- One of two handles by which staff push a 215 kg hospital cart.
- Datum: the front of two M6 screws, 696 mm above the floor. The second lies 80 mm behind it and 39 mm higher.
- The screws come from inside, through 6 mm of sheet, and stand 12 mm out of a flat vertical side wall.
- The cart's rear wall ends 138 mm behind the datum and reaches 86 mm above it. A gloved hand must fit behind it.
- Three covers stand out of the side wall close by, and the handle must clear them. One begins 35 mm in front of the datum. One ends 50 mm behind it, between 140 and 191 mm above it. The third lies under the screws, its top edge 10 mm below the line through them.
- Hands should find a hold between 0.8 and 0.95 m above the floor, upright or sloping.
- Load: 200 N forward, 150 mm above the datum.
- Wiped daily with disinfectant.
- 200 a year.

Grip, rail and strut form a closed loop, which would take several welded pieces. At 200 a year a sand casting in A356 makes it in one.

The parting plane runs through the middle. Rail and strut are flat bars 30 mm wide with 2° of draft to both sides. The rail is 15 mm deep, lies along the two screws and runs back to the grip. The strut is 11 mm thick and carries the grip's upper end.

The covers leave 35 − 32 = 3 mm in front of the rail, 10 − 7.5 = 2.5 mm under it and 51.5 − 50 = 1.5 mm in front of the strut. A sand casting of this size may be about 1 mm out, so it still clears them.

The grip is round, 25 mm in diameter. It rises upright for only 30 mm between rail and bend, then slopes forward, straight for over 90 mm, so a whole hand fits on the slope alone. Its front stands 79 mm behind the cart's wall, enough for a glove.

Hands meet the long edges of rail and strut beside the grip. With draft alone these would be sharp corners of 92°, so they have a radius of 1 mm all round, on both faces.

The push acts 131 mm above the middle of the screws: 200 × 131 / 89 = 294 N on each, plus 100 N direct. The M6 threads are 16 mm deep, and the screws use 12 mm of them, twice their diameter.

The part in CadQuery (millimetres):

```python
"""Right handle. x runs forward, y up from the floor and z out from the cart; the brief's datum lies at (-330, 696, -15)."""

import math
import cadquery as cq

SLOPE = 26  # of the rail, in degrees
RAIL_START = (-298, 680)
RAIL = 15
STRUT_X = -387
HANDLE_WIDTH = 30
HANDLE_EDGE = 1  # radius round both faces of rail and strut, where hands meet them
GRIP_D = 26
GRIP_PATH, HANDLE_SCREW_X = [(-560, 800), (-560, 866), (-440, 937)], (-330, -410)
GRIP_BEND = 35
PITCH = {2: 0.4, 2.5: 0.45, 3: 0.5, 4: 0.7, 5: 0.8, 6: 1, 8: 1.25, 10: 1.5, 12: 1.75}


def cos(angle):
    return math.cos(math.radians(angle))


def tan(angle):
    return math.tan(math.radians(angle))


def outline(*corners):
    """A sketch through corners (u, v, radius), each rounded by its radius."""
    points = [(u, v) for u, v, _ in corners]
    sketch = cq.Sketch().polygon(points + points[:1])
    for u, v, radius in corners:
        sketch = sketch.reset().vertices(cq.selectors.NearestToPointSelector((u, v, 0))).fillet(radius)
    return sketch.reset()


def tapped(size, depth):
    """The room of a tapped hole along Z, from its mouth at the origin to the cone of a 140 degree drill."""
    core = round(size - PITCH[size], 2)
    drilled = depth + 2 * PITCH[size]
    return (
        cq.Workplane("XZ")
        .polyline([(0, 0), (size / 2, 0), (size / 2, depth), (core / 2, depth), (core / 2, drilled),
                   (0, drilled + core / 2 * tan(20))])
        .close()
        .revolve(360, (0, 0, 0), (0, 1, 0))
    )


def rail_z(x, up=0):
    return RAIL_START[1] - tan(SLOPE) * (x - RAIL_START[0]) + up / cos(SLOPE)


HANDLE_SCREWS = [(x, rail_z(x)) for x in HANDLE_SCREW_X]


def handle_casting():
    """Rail and strut are flat bars with draft, the grip between them is round; x and height are its own x and y."""
    rear, front, half = GRIP_PATH[0][0] - GRIP_D / 2, RAIL_START[0], RAIL / 2
    peak, knee = (-459, 943), (STRUT_X + 5.5, 900)
    lean = (peak[1] - knee[1]) / (knee[0] - peak[0])
    bars = outline(
        (front, rail_z(front, -half), 2),
        (front, rail_z(front, half), 2),
        (STRUT_X + 5.5, rail_z(STRUT_X + 5.5, half), 3),
        (*knee, 14),
        (*peak, 3),
        (peak[0] - 11, peak[1] - 6.5, 3),
        (STRUT_X - 5.5, peak[1] - 6.5 - lean * (STRUT_X + 5.5 - peak[0]), 4),
        (STRUT_X - 5.5, rail_z(STRUT_X - 5.5, half), 3),
        (rear, rail_z(rear, half), 2),
        (rear, rail_z(rear, -half), 3),
    )

    start, bend, end = GRIP_PATH
    rise = math.atan2(end[1] - bend[1], end[0] - bend[0])
    setback = GRIP_BEND * math.tan((math.pi / 2 - rise) / 2)
    path = (
        cq.Workplane("XY")
        .moveTo(*start)
        .lineTo(bend[0], bend[1] - setback)
        .tangentArcPoint((bend[0] + setback * math.cos(rise), bend[1] + setback * math.sin(rise)), relative=False)
        .lineTo(*end)
        .wire()
    )
    envelope = (
        cq.Workplane("XY")
        .polyline([
            (rear - 20, rail_z(rear - 20)),
            (STRUT_X, rail_z(STRUT_X)),
            (knee[0], knee[1] - 7),
            (peak[0] - 60, peak[1] - 7 + 60 * lean),
            (rear - 20, peak[1]),
        ])
        .close()
        .extrude(20, both=True)
    )
    grip = (
        cq.Workplane("XZ", origin=(*start, 0))
        .circle(GRIP_D / 2 - 0.5)
        .sweep(path)
        .intersect(envelope)
    )

    # from the parting plane outward
    bar_half = (
        cq.Workplane("XY")
        .placeSketch(bars)
        .extrude(HANDLE_WIDTH / 2, taper=2)
        .faces(">Z")
        .edges()
        .fillet(HANDLE_EDGE)
    )
    return grip.union(bar_half.mirror("XY", union=True))


piece = handle_casting()
for x, z in HANDLE_SCREWS:
    piece = piece.cut(tapped(6, 16).translate((x, z, -HANDLE_WIDTH / 2)))

result = piece
```
